Driven at 2,700 rpm by a 17-tooth gear of module 0.5 and 20° pressure angle, 8.5 mm away, this gear carries fluid grease round a pump chamber. It turns on a fixed, hardened 4 m6 pin in a 9.62 mm pocket, between flat faces 2.5 ±0.004 mm apart, and total face clearance must stay within 0.02 to 0.04 mm. Grease at up to 4.0 MPa on one side presses it against the pin with about 95 N, and the grease is its only lubricant; 8,000 a year.

Centres 8.5 mm apart at module 0.5 leave this gear 17 teeth as well. At 20° that practically avoids undercut.

The pin load decides the material. 95 N on 4 x 2.47 mm is about 10 MPa, sliding at 0.6 m/s, so I use 16MnCr5, hobbed, case-hardened and then ground in the bore, on the tips and on both faces.

The width is 2.47 ±0.004 mm, which leaves 0.022 to 0.038 mm of face play. The 9.5 mm tips clear the pocket by 0.06 mm. The bore is 4.04 mm, about 0.03 mm over the pin, for a grease film. Between bore and tooth roots 1.6 mm of metal remains.

The teeth are 0.02 mm thin, half of the pair's 0.04 mm backlash.

The part in CadQuery (millimetres):

```python
"""Idler gear."""

from math import acos, cos, degrees, radians, sin, tan
import cadquery as cq


def polar(radius, angle):
    return radius * cos(radians(angle)), radius * sin(radians(angle))


GEAR_T = 2.5
MODULE = 0.5
TEETH = 17
BACKLASH = 0.04
FACE_PLAY = 0.03
CENTRES, TIP_D, IDLER_BORE = MODULE * TEETH, MODULE * (TEETH + 2), 4.04

base, root, tip = CENTRES / 2 * cos(radians(20)), CENTRES / 2 - 1.25 * MODULE, TIP_D / 2
involute = lambda r: degrees(tan(acos(base / r)) - acos(base / r))
half = lambda r: 90 / TEETH - degrees(BACKLASH / 2 / CENTRES) + involute(CENTRES / 2) - involute(r)
radii = [base + (tip - base) * (k / 4) ** 1.5 for k in range(5)]

# The tooth starts well inside the root circle, with radial flanks up to the base circle
tooth = (
    cq.Workplane("XY")
    .moveTo(*polar(root / 2, -half(base)))
    .lineTo(*polar(base, -half(base)))
    .spline([polar(r, -half(r)) for r in radii[1:]], includeCurrent=True)
    .threePointArc((tip, 0), polar(tip, half(tip)))
    .spline([polar(r, half(r)) for r in radii[-2::-1]], includeCurrent=True)
    .lineTo(*polar(root / 2, half(base)))
    .close()
    .extrude(GEAR_T - FACE_PLAY)
)

gear = (
    cq.Workplane("XY")
    .circle(root)
    .extrude(GEAR_T - FACE_PLAY)
    .polarArray(0, 0, 360, TEETH)
    .eachpoint(lambda loc: tooth.val().moved(loc), combine=True)
    .faces(">Z")
    .workplane(origin=(0, 0, 0))
    .hole(IDLER_BORE)
)

result = gear
```
